The last 2,500 mm of a foam cutter's table top needs its deck. Blocks are slid over it by hand and may put 300 kg on it, spread over 1,200 × 2,000. Two beams carry it lengthwise, 50 wide and centred 505 either side of the middle, with slots that take M6 nuts. Cross members 50 wide lie level with them at 0, 585, 1,170, 1,755 and 2,010 from the deck's near edge, and the neighbouring deck shares the first one. The blocks are 1,200 wide; the machine's moving parts pass 639 from the middle. Nothing may stand above the surface, which lies 18 over the beams. Twelve are needed a year.

Blocks have to slide and the deck has to be flat, so film-faced plywood suits it. At 1,250 wide it holds a 1,200 block with 25 to spare each side, and stays 14 inside the moving parts. At 2,500 long it is one rectangular board, sawn and drilled.

The worst place is past the last cross member, where the board spans 960 between the beams. 300 kg on 2.4 m² is 1.23 kN/m², which bends it there with 1.23 × 960² / 8,000 = 142 N mm per mm of width. At 18 thick that is 2.6 MPa, which is ample. Six 6.6 mm holes lie over the beams, 80 from each end and at mid-length. They are countersunk to 13.5, so the M6 heads lie flush and a block can't catch on them.

CAD program (CadQuery, mm):

```python
"""Far panel."""

import cadquery as cq

SIDES = (-1, 1)
CLEAR = {3: 3.4, 4: 4.5, 5: 5.5, 6: 6.6, 8: 9, 10: 11, 12: 13}
TABLE_WIDTH = 1250
PLYWOOD = 18
PANEL_ENDS = (0, 1160, 3500, 6000)
PANEL_SCREW_EDGE = 80
TABLE_X = 505  # middle of a beam


def panel_length(k):
    return PANEL_ENDS[k + 1] - PANEL_ENDS[k]


def panel_holes(k):
    return [(side * TABLE_X, y) for side in SIDES for y in (PANEL_SCREW_EDGE, panel_length(k) / 2, panel_length(k) - PANEL_SCREW_EDGE)]


k = 2

board = (
    cq.Workplane("XY")
    .box(TABLE_WIDTH, panel_length(k), PLYWOOD, centered=(True, False, False))
    .faces(">Z")
    .workplane(origin=(0, 0, PLYWOOD))
    .pushPoints(panel_holes(k))
    .cskHole(CLEAR[6], 13.5, 90)
)

result = board
```
